Four posts hold up the corners of the plate that carries a vehicle's lifting table.

- Each stands on a steel shelf, to which it is welded, and reaches the underside of the plate 173 mm above.
- One M8 screw comes down through the plate's 9 mm hole, on the post's axis, and reaches 15 mm below the plate's underside.
- Load: up to 1.5 kN down from the table. When the vehicle is hoisted, up to 1.1 kN of pull.
- The vehicle is painted after welding and works indoors, in some coolant mist.
- 400 a year.

A post with one screw in its end needs little more than a cut and a thread. I saw it from 25 mm round S235, which welds to the shelf without preparation, to a length of 173 mm.

Strength doesn't set the diameter: 1,500 N on the 441 mm² round the thread is 3.4 MPa. The thread and the seat do. Solid bar leaves 8.5 mm of steel round the M8 and a broad ring under the plate outside its 9 mm hole. A tube would need a threaded plug welded in, which is one more piece and one more weld for each of 400 posts.

The thread is 18 mm deep, so the screw's 15 mm never reach its end, and the tap drill runs on 2.5 mm below.

CAD program (CadQuery, mm):

```python
"""Pillar."""

import cadquery as cq

SHELF_Z = 128
SHELF_T = 5
TOP_Z = 306
SHELF_TOP = SHELF_Z + SHELF_T
PILLAR_D = 25
PITCH = {2.5: 0.45, 3: 0.5, 4: 0.7, 5: 0.8, 6: 1, 8: 1.25, 10: 1.5}


def tapped(m, depth):
    """A blind thread, with its tap drill running on under it."""
    drilled = depth + 2 * PITCH[m]
    drill = cq.Workplane("XY").circle((m - PITCH[m]) / 2).extrude(-drilled)
    return cq.Workplane("XY").circle(m / 2).extrude(-depth).union(drill)


length = TOP_Z - SHELF_TOP
pillar = (
    cq.Workplane("XY")
    .circle(PILLAR_D / 2)
    .extrude(length)
    .cut(tapped(8, 18).translate((0, 0, length)))
)

result = pillar
```
